- Closes the hollow side of a clamp's jaw arm and keeps a loose pivot pin from sliding out.
- Datum: the bar's middle line for y, the jaw's box front for x.
- It lies in a recess 2.5 mm deep with corners at (−9.5, 90), (51.5, 29.5), (10.5, 29.5) and (−9.5, 61), rounded 3.7 mm. The first side bulges at 107 mm radius; the third is hollow at 37 mm. The recess is 0.2 mm larger all round than these lines.
- Pin: 8 mm, at (32, 45.5), in a 15 mm boss that stands 1.2 mm above the recess floor. The pin's end is 0.2 mm below the boss's top.
- Four 2.2 mm screws with heads 4.2 mm across and 1.8 mm high, at (−6, 84.5), (45.5, 33), (14, 33) and (−6, 63).
- No working load beyond the pin's drift and knocks in a workshop. 20,000 a year.

The plate only covers and retains, so a flat moulding in PA6-GF30 is enough. It comes out of a simple mould with every hole along the pull.

It fills the recess at 2.5 mm thick, with 0.2 mm of play round its edge. A round relief, 16 mm across and 1.3 mm deep, clears the boss by 0.1 mm in height. The 1.2 mm left above it stands 0.3 mm from the pin's end, so the pin is trapped but free to turn.

The screw holes are 2.6 mm, counterbored 1.5 mm deep and 4.6 mm wide. That leaves 1 mm under each head and lets the heads stand only 0.3 mm proud. The rim has 1° of draft.

CAD program (FreeCAD, mm):

```python
"""Arm plate."""

import math

import FreeCAD as App
import Part
from FreeCAD import Vector

DRAFT = 1
CORE_DRAFT = 0.6
PLAY = 0.2
PLATE_BOW = 107
PLATE_R = 3.5
ARM_SCREWS = [(-6, 84.5), (45.5, 33), (14, 33), (-6, 63)]
ARM_SCREW = (2.2, 9.5, 4.2, 1.8)
ARM_PLATE_T = 2.5
HEAD_SINK = 1.5
BOSS_H = 1.2
TRIGGER_PIN = (32, 45.5)
BOSS_D = 15

HOLLOW_R = 37
LEFT = Vector(-1, 0, 0)
DOWN = Vector(0, -1, 0)
UP = Vector(0, 0, 1)


def arc_center(start, end, radius):
    """Centre to the right of the chord, or to its left for a negative radius."""
    chord = end - start
    side = Vector(chord.y, -chord.x, 0).normalize()
    height = math.sqrt(radius**2 - (chord.Length / 2) ** 2)
    return (start + end) * 0.5 + side * math.copysign(height, radius)


def arc(center, start, end):
    """Shorter arc from start to end."""
    middle = ((start - center) + (end - center)).normalize()
    return Part.Arc(start, center + middle * (start - center).Length, end).toShape()


hollow = arc_center(Vector(-9.5, 61, 0), Vector(10.5, 29.5, 0), HOLLOW_R)
bow = arc_center(Vector(51.5, 29.5, 0), Vector(-9.5, 90, 0), -PLATE_BOW)

# centres of the corner roundings
x = -9.5 + PLATE_R
y = 29.5 + PLATE_R
hollow_reach = HOLLOW_R + PLATE_R
bow_reach = PLATE_BOW - PLATE_R
c1 = Vector(x, hollow.y + math.sqrt(hollow_reach**2 - (x - hollow.x) ** 2), 0)
c2 = Vector(hollow.x + math.sqrt(hollow_reach**2 - (y - hollow.y) ** 2), y, 0)
c3 = Vector(bow.x + math.sqrt(bow_reach**2 - (y - bow.y) ** 2), y, 0)
c4 = Vector(x, bow.y + math.sqrt(bow_reach**2 - (x - bow.x) ** 2), 0)


def outline(radius, z):
    """Plate outline at height z, with the given corner radius."""
    a1 = c1 + LEFT * radius
    b1 = c1 + (hollow - c1).normalize() * radius
    a2 = c2 + (hollow - c2).normalize() * radius
    b2 = c2 + DOWN * radius
    a3 = c3 + DOWN * radius
    b3 = c3 + (c3 - bow).normalize() * radius
    a4 = c4 + (c4 - bow).normalize() * radius
    b4 = c4 + LEFT * radius
    wire = Part.Wire([
        arc(c1, a1, b1),
        arc(hollow, b1, a2),
        arc(c2, a2, b2),
        Part.LineSegment(b2, a3).toShape(),
        arc(c3, a3, b3),
        arc(bow, b3, a4),
        arc(c4, a4, b4),
        Part.LineSegment(b4, a1).toShape(),
    ])
    wire.translate(UP * z)
    return wire


inset = ARM_PLATE_T * math.tan(math.radians(DRAFT))
plate = Part.makeLoft(
    [outline(PLATE_R, 0), outline(PLATE_R - inset, ARM_PLATE_T)], True, True
)

for sx, sy in ARM_SCREWS:
    hole = Part.makeCylinder(ARM_SCREW[0] / 2 + PLAY, ARM_PLATE_T + 2, Vector(sx, sy, -1))
    head = Part.makeCylinder(
        ARM_SCREW[2] / 2 + PLAY, HEAD_SINK + 1, Vector(sx, sy, ARM_PLATE_T - HEAD_SINK)
    )
    plate = plate.cut(hole.fuse(head))

# traps the trigger pin
pocket_r = (BOSS_D + 1) / 2
pocket_h = BOSS_H + PLAY / 2
pocket = Part.makeCone(
    pocket_r,
    pocket_r - pocket_h * math.tan(math.radians(CORE_DRAFT)),
    pocket_h,
    Vector(*TRIGGER_PIN, 0),
)

result = plate.cut(pocket)
Part.show(result)
```
